A conveyor deck is covered by a 3 mm aluminium plate that fitters step on. Ribs under the plate carry it. Measured from a rib's middle:

- two posts, 30 mm square, support it at ±438 mm;
- the plate lies on top and is held by M6 screws, 12 mm long, from above, with no access below;
- the plate's skirts are at ±572 mm inside;
- roller chains cross underneath, with their tops 21 mm under the plate; the innermost chain's edge is 304 mm from the middle, and nothing may touch it;
- a step of 1,000 N may fall anywhere on one rib.

320 are needed a year, for dry indoor use.

Only 21 mm lie between plate and chains, and the rib has to fit in there and still have room to bend. Flat bar of 30 x 15 mm leaves 6 mm.

A step over a screw hole gives 188 N m, and with 24 mm of width left beside the hole that is 209 MPa. S235 yields at 235. A 12 mm bar would reach 326 and stay bent. The margin is thin, but the plate spreads a real footstep to the next ribs. A step in the middle lowers the rib by about 3.5 mm at the innermost chain, so it stays clear.

The width matches the posts. Four M6 holes, at ±165 and ±540 mm, are tapped right through, so the screws need no nuts. They are tapped once the frame is welded. The length of 1,130 mm stops 7 mm short of each skirt.

Standard bar only has to be sawn, drilled and tapped, which is the cheapest way to 320 a year.

CAD program (CadQuery, mm):

```python
"""Deck rib."""

import cadquery as cq

RIB_W, RIB_H, RIB_L, RIB_SCREWS = 30, 15, 1130, (-540, -165, 165, 540)

result = (
    cq.Workplane("XY")
    .box(RIB_L, RIB_W, RIB_H)
    .faces(">Z")
    .workplane(origin=(0, 0, RIB_H / 2))
    .pushPoints([(x, 0) for x in RIB_SCREWS])
    .hole(6)
)
```
